A gas burner case is a bent stainless shell, 1.9 mm thick and open at the top and at the back, where only a 20 mm lip stands at each side. This part stiffens its upper edge and holds a removable sheet roof. With the roof off, a hand must reach the gas unions inside.

Datum: the shell's outer rear left corner, seen from above. Going right and forward, the outline runs through (0, 0), (0, 116), (299, 116), (353, 170), (431, 92) and (431, 0) mm.

The roof is 1.2 mm thick and has holes for M3 × 5 screws at (12, 104), (75, 104), (138, 104), (201, 104), (264, 104), (353, 152), (369, 136), (385, 120), (410, 95), (419, 55), (419, 12), (215, 12) and (12, 12). A thin upright baffle is welded underneath, at 306 mm right.

There is no load beyond the roof and handling, but it gets hot. 200 needed yearly.

A flat ring can stiffen the shell and take the roof's screws at once. It is laser cut from 3.04 mm stainless 304, which stands the heat and welds to the shell.

Thickness follows from the M3 threads: 3.04 mm gives six turns, and the 5 mm screws, less 1.2 mm of roof, pass right through them. No nuts are needed inside the hot case.

The outside follows the shell, so the weld runs along a common edge, except at the back, where the ring spans the 391 mm between the lips alone. The shell's bends have an outer radius of 3.8 mm. Sharp corners would stand out past them, by 1.6 mm at the four square ones and 0.3 mm at the blunt one on the right, so the ring's five outward corners are rounded to the same 3.8 mm. The ring is 24 mm wide, which puts most screws in the middle of it and leaves the rest open for a hand. The opening's corners have a radius of 8 mm. At the front the ring is wide enough for the baffle's top to be welded on.

The model, in build123d:

```python
"""Roof frame. The brief's datum is at x = 250, y = 730 here; x runs right, y to the back and z up, and the ring's underside is at z = 1094."""

from build123d import *

X, Y, Z = Vector(1, 0, 0), Vector(0, 1, 0), Vector(0, 0, 1)


def frame(origin, way=Z, across=None):
    """The place whose z points along way."""
    way = Vector(way).normalized()
    return Plane(origin, across or (Y if abs(way.X) > 0.9 else X), way).location


SKIN = 1.21
HEAVY = 3.04
COOKER_X, COOKER_BACK, COOKER_Z, BURNER_WALL = (250, 681), 730, (215, 1094), 614
NOSE, KNOB_FACE = (603, 560), 78
COOKER_PLAN = [(COOKER_X[0], COOKER_BACK), (COOKER_X[0], BURNER_WALL), (NOSE[0] + NOSE[1] - BURNER_WALL, BURNER_WALL), NOSE,
               (COOKER_X[1], NOSE[1] + KNOB_FACE), (COOKER_X[1], COOKER_BACK)]
ROOF_Z = COOKER_Z[1] + HEAVY
SHELL_BEND_R = 3.8  # outside the shell's bends


class Screws:
    """Like screws that point one way. A seat is where a head bears; way is the side that the heads are on."""

    sets = []
    TITLES = {"ISO4762": "Cap screw", "ISO7380": "Button screw", "ISO10642": "Countersunk screw", "ISO4017": "Hex bolt", "ISO4026": "Set screw"}

    def __init__(self, standard, d, length, way, seats, place=Location()):
        self.standard, self.d, self.length = standard, d, length
        self.places = [place * frame(seat, way) for seat in seats]
        self.way = Plane(self.places[0]).z_dir
        self.piece = f"{self.TITLES[standard]} M{d}x{length}"
        before = sum(len(other.places) for other in self.sets if other.piece == self.piece)
        self.names = [f"{self.piece}-{before + k + 1}" for k in range(len(seats))]
        self.sets.append(self)


CAP, BUTTON, SUNK, HEX, GRUB = Screws.TITLES


def span(ends):
    return ends[1] - ends[0]


ROOF_SCREWS = Screws(BUTTON, 3, 5, Z, [(x, y, ROOF_Z + SKIN) for x, y in ((262, 626), (325, 626), (388, 626), (451, 626), (514, 626), *[(NOSE[0] + step, NOSE[1] + 18 + step) for step in (0, 16, 32, 57)], (669, 675), (669, 718), (465, 718), (262, 718))])
CUT = Mode.SUBTRACT
AXES = {"x": X, "y": Y, "z": Z}


def on(axis, level, points):
    """Points of a sketch on the plane axis = level: (y, z), (x, z) or (x, y), and a corner radius if there is one."""
    k = "xyz".index(axis)
    return [(*p[:k], level, *p[k:]) for p in points]


def sketch(points):
    """A flat face through the points, rounded at those that give a radius."""
    points = [tuple(p) for p in points]
    face = Face(Wire.make_polygon([p[:3] for p in points]))
    for p in points:
        if len(p) > 3:
            face = face.fillet_2d(p[3], [face.vertices().sort_by_distance(p[:3])[0]])
    return face


def pad(axis, ends, points, mode=Mode.ADD):
    """Extrudes a sketch along an axis, from one end to the other."""
    extrude(sketch(on(axis, ends[0], points)), amount=span(ends), dir=AXES[axis], mode=mode)


def rounds(d, ends, places=(Location(),), mode=Mode.ADD):
    """A cylinder along z at each place."""
    with Locations(*[(place if isinstance(place, Location) else Pos(*place)) * Pos(0, 0, sum(ends) / 2) for place in places]):
        Cylinder(d / 2, span(ends), mode=mode)


def holes(d, ends, places=(Location(),)):
    rounds(d, ends, places, CUT)


def seats(sets, place):
    return [(s, [place.inverse() * p for p in s.places]) for s in sets]


def tapped(*sets, place=Location(), past=2):
    """Threads right through a wall, which ends within past of the screw's tip."""
    for s, places in seats(sets, place):
        holes(s.d, (-s.length - past, 1), places)


zs = (COOKER_Z[1], ROOF_Z)
with BuildPart() as rim:
    pad("z", zs, [p if k == 2 else (*p, SHELL_BEND_R) for k, p in enumerate(COOKER_PLAN)])  # all but the inward corner are rounded like the shell
    pad("z", zs, [(274, 638, 8), (560, 638, 8), (603, 595, 8), (657, 649, 8), (657, 706, 8), (274, 706, 8)], CUT)
    tapped(ROOF_SCREWS)

result = rim.part
```
